Water and leaves enter a pool skimmer's ABS debris tray through this front piece, which needs an opening of at least 200 × 65 mm with its sill below z 55 and must give a floating flap a seat when the flow reverses. With x from the centreline, y aft and z up, the tray's front edge lies on the plane y = −206.7 − 0.123z, with inner flanks at x ±115.1 at the top (z 129.5) and ±114.2 at the floor (z 44). The skin's opening around it spans x ±118.5, z 41.5 to 132, its face 2.8 ahead of that plane; the flap, 215 wide and 78 long, turns on 3.6 mm trunnions at y −199.5, z 49.5, shuts at 80° with its face 2.3 from the axis, and lies in cradles at x ±110 to 114 that are open above. Make 30,000 a year, for chlorinated and salt water.

This piece closes the tray, forms the inlet and seats the flap. Injection-moulded ABS can be welded to the tray and carries all three in one shape.

- **Plate:** 236 × 89.5 mm, with 0.5 mm to the skin all round. Its rear edge is chamfered at the top and sides so that it finds the opening.
- **Inlet:** 211 × 73.5 mm with its sill at z 51. The front edge is bevelled.
- **Flap seat:** 2.2 mm throat walls run back and are cut off at the flap's 80° face. Their outside is about 215 mm wide, so the flap covers the whole opening and needs no separate seal.
- **Location:** lips reach 2.8 mm into the tray, 0.15 mm from its flanks, and hold the frame square for welding.
- **Trunnions:** a finger at each side ends about 0.8 mm above the trunnion. It shuts the cradle without pinching the flap.

CAD program (build123d, mm):

```python
"""Mouth frame."""

import functools
import math
from build123d import *

TRIM_ANGLE = 7
SIDES = (1, -1)
WALL = 2.8
RIB = 1.8
DRAFT = 0.6
NOSE_AHEAD = 208
FRAME_HALF, FRAME_Z, MOUTH_HALF, MOUTH_Z = 118, (42, 131.5), 105.5, (51, 124.5)
DRAWER_Z = (42, 129.5)
DRAWER_HALF = 117.1
DRAWER_WALL = 2
FRAME_LEAD = 1.5
FLAP_AT = (-199.5, 49.5)
FLAP_HALF = 107.5
FLAP_RISE = 80
FLAP_FACE = 2.3


def tan(degrees):
    return math.tan(math.radians(degrees))


def bow(z, ahead):
    """y at height z of the plane that leans forward by TRIM_ANGLE toward its top. ahead is its distance from the origin, square to the plane."""
    return -ahead / math.cos(math.radians(TRIM_ANGLE)) - z * tan(TRIM_ANGLE)


def at_y(y):
    return lambda x, z: (x, y, z)


def at_bow(ahead):
    return lambda x, z: (x, bow(z, ahead), z)


def oblong(u0, u1, v0, v1, radius=0.0):
    return [(u0, v0, radius), (u1, v0, radius), (u1, v1, radius), (u0, v1, radius)]


def corners(points):
    """Each corner with its radius and the directions of the edges that leave it."""
    spots = [Vector(*p[:2]) for p in points]
    return [(p, (*points[k], 0)[2], (spots[k - 1] - p).normalized(), (spots[(k + 1) % len(spots)] - p).normalized()) for k, p in enumerate(spots)]


def inset(points, by):
    """The outline moved inward; its radii follow."""
    turn = math.copysign(1, sum(a[0] * b[1] - a[1] * b[0] for a, b in zip(points, [*points[1:], points[0]])))
    moved = []
    for p, radius, back, on in corners(points):
        sine = turn * on.cross(back).Z
        q = p + (back + on) * (by / sine)
        moved.append((q.X, q.Y, max(radius - math.copysign(1, sine) * by, 0.4) if radius else 0))
    return moved


def outline(points, on):
    """A face through corners (u, v) or (u, v, radius), laid on a plane."""
    lay, ends, edges = lambda p: Vector(on(p.X, p.Y)), [], []
    for p, radius, back, ahead in corners(points):
        half = math.radians(back.get_angle(ahead)) / 2
        reach = radius / math.tan(half)
        ends.append((lay(p + back * reach), lay(p + (back + ahead).normalized() * (radius / math.sin(half) - radius)), lay(p + ahead * reach), radius))
    for (a, mid, b, radius), following in zip(ends, [*ends[1:], ends[0]]):
        if radius:
            edges.append(Edge.make_three_point_arc(a, mid, b))
        if (following[0] - b).length > 1e-6:
            edges.append(Edge.make_line(b, following[0]))
    return Face(Wire(edges))


def stack(*faces):
    """A ruled loft."""
    return Solid.make_loft([f.outer_wire() for f in faces], ruled=True)


def prism(points, plane, start, end, narrow=0.0):
    """The outline from one plane to the next, narrowed all round at the second."""
    return stack(outline(points, plane(start)), outline(inset(points, narrow) if narrow else points, plane(end)))


def rib(points, plane, root, tip, draft=DRAFT):
    """The outline at its tip, growing by the draft toward its root."""
    return prism(points, plane, tip, root, -abs(tip - root) * tan(draft))


def block(x0, x1, y0, y1, z0, z1):
    return Solid.make_box(abs(x1 - x0), abs(y1 - y0), abs(z1 - z0), Plane((min(x0, x1), min(y0, y1), min(z0, z1))))


def frame_outline(grow=0.0):
    return inset(oblong(-FRAME_HALF, FRAME_HALF, *FRAME_Z, 5), -grow)


def lean(z):
    """How far the drawer's wall stands in at this height, by its draft."""
    return (DRAWER_Z[1] - z) * tan(DRAFT)


def throat(wall=0.0):
    points = inset(oblong(-MOUTH_HALF, MOUTH_HALF, *MOUTH_Z, 3), -wall)
    return prism(points, at_y, -230, -185, 45 * tan(DRAFT))


def behind_flap():
    """All that lies behind the face of the shut flap."""
    return Pos(0, *FLAP_AT) * Rot(FLAP_RISE, 0, 0) * block(-130, 130, -40, 120, -80, FLAP_FACE)


@functools.cache
def make_mouth_frame():
    """The drawer's front. The rear edge of its throat is the flap's seat."""
    back, (y, z) = NOSE_AHEAD - WALL, FLAP_AT
    aft = prism(oblong(-130, 130, 30, 140), at_bow, back + 1, 150)
    mouth = oblong(-MOUTH_HALF, MOUTH_HALF, *MOUTH_Z, 3)
    with BuildPart() as frame:
        lead_in = oblong(0.8 - FRAME_HALF, FRAME_HALF - 0.8, FRAME_Z[0], FRAME_Z[1] - FRAME_LEAD, 5)
        add(stack(outline(lead_in, at_bow(back)), outline(frame_outline(), at_bow(back + FRAME_LEAD)), outline(frame_outline(), at_bow(NOSE_AHEAD - 0.6)),
                  outline(frame_outline(-1), at_bow(NOSE_AHEAD + 0.4))))
        add((throat(2.2) & aft) - behind_flap())
        for s in SIDES:  # lips that locate the tray, and fingers that shut the flap's cradles
            edge = [(DRAWER_HALF - DRAWER_WALL - 0.15 - lean(v), v) for v in (56, 127)]
            add(prism([(s * u, v) for u, v in (*edge, *((u - RIB, v) for u, v in reversed(edge)))], at_bow, back + 1, back - 2.8))
            add(rib(oblong(s * (FLAP_HALF + 2.6), s * 113.6, z + 2.6, z + 5), at_y, -222, y + 4) & aft)
        add([throat(), prism(inset(mouth, -2.4), at_bow, NOSE_AHEAD + 0.5, NOSE_AHEAD - 2.2, 2.9)], mode=Mode.SUBTRACT)
    return frame.part


result = make_mouth_frame()
```
